- Closes the front of a welding head's holder, and takes the pull of the screw that raises and lowers it.
- Measure from the middle of the deck's front edge, at its underside; y points forward.
- Deck: a steel plate 6 mm thick and 122 mm wide, ending at y = 0.
- Side plates: one along each edge of the deck, from x = 61 to 67 mm on either side, 40 mm high, also ending at y = 0.
- Screw nut: on a steel lug that lies on top of this part, with two M8 bolts at x = ±22, y = 29. The screw's axis is at y = 66.
- Guard: stands on the deck, behind this part. Two screws low in its front, at x = ±6 and 56 mm above the datum, are driven from the front, over this part.
- Load at the screw: 365 N, up or down.
- Ten are needed a year, for damp and dusty sites.

One piece has to tie the side plates together, stiffen the deck's front edge and carry the lug. A 40 × 40 × 6 mm steel angle does all three. Its upright leg covers the 40 mm ends of the side plates, and its flat leg carries the deck's level forward, at the deck's own thickness.

The screw pulls 60 mm ahead of the upright leg: 365 × 60 = 22 N m. Over 134 mm of width the 6 mm leg has 804 mm³, so it sees 27 MPa.

The angle is sawn to 134 mm, the width over both side plates, drilled 9 mm for the two bolts, welded in and painted. A notch 26 mm wide and 6 mm deep is cut in the middle of the upright leg's top edge, and gives a screwdriver more room at the guard's two screws.

The model, in CadQuery:

```python
"""Holder angle.

Its origin is the brief's datum, but here X points forward and Y runs across the holder.
"""

import cadquery as cq

CLEAR = {3: 3.4, 4: 4.5, 5: 5.5, 6: 6.6, 8: 9, 10: 11}  # clearance holes
BLOCK_H = 30
UPRIGHT_X = 100
UPRIGHT_T = 3
GUIDE_X = UPRIGHT_X - UPRIGHT_T - BLOCK_H
HOLDER_ANGLE = 40
HOLDER_T = 6
HOLDER_FRONT = -148
HOLDER_NOTCH = (26, 6)
LUG_BOLT_X = 22
LUG_BOLT_Y = -177


def angle_bar(leg, length, t):
    """Its heel lies on the axis, its legs along +X and +Z."""
    return (
        cq.Workplane("XZ")
        .polyline([(0, 0), (leg, 0), (leg, t), (t, t), (t, leg), (0, leg)])
        .close()
        .extrude(length / 2, both=True)
    )


HOLDER_ANGLE_HOLES = [(HOLDER_FRONT - LUG_BOLT_Y, s * LUG_BOLT_X) for s in (-1, 1)]

notch = cq.Workplane("XY", origin=(0, 0, HOLDER_ANGLE - HOLDER_NOTCH[1])).box(
    2 * HOLDER_T, *HOLDER_NOTCH, centered=(True, True, False)
)

result = (
    angle_bar(HOLDER_ANGLE, 2 * GUIDE_X, HOLDER_T)
    .copyWorkplane(cq.Workplane("XY", origin=(0, 0, HOLDER_T)))
    .pushPoints(HOLDER_ANGLE_HOLES)
    .hole(CLEAR[8])
    .cut(notch)
)
```
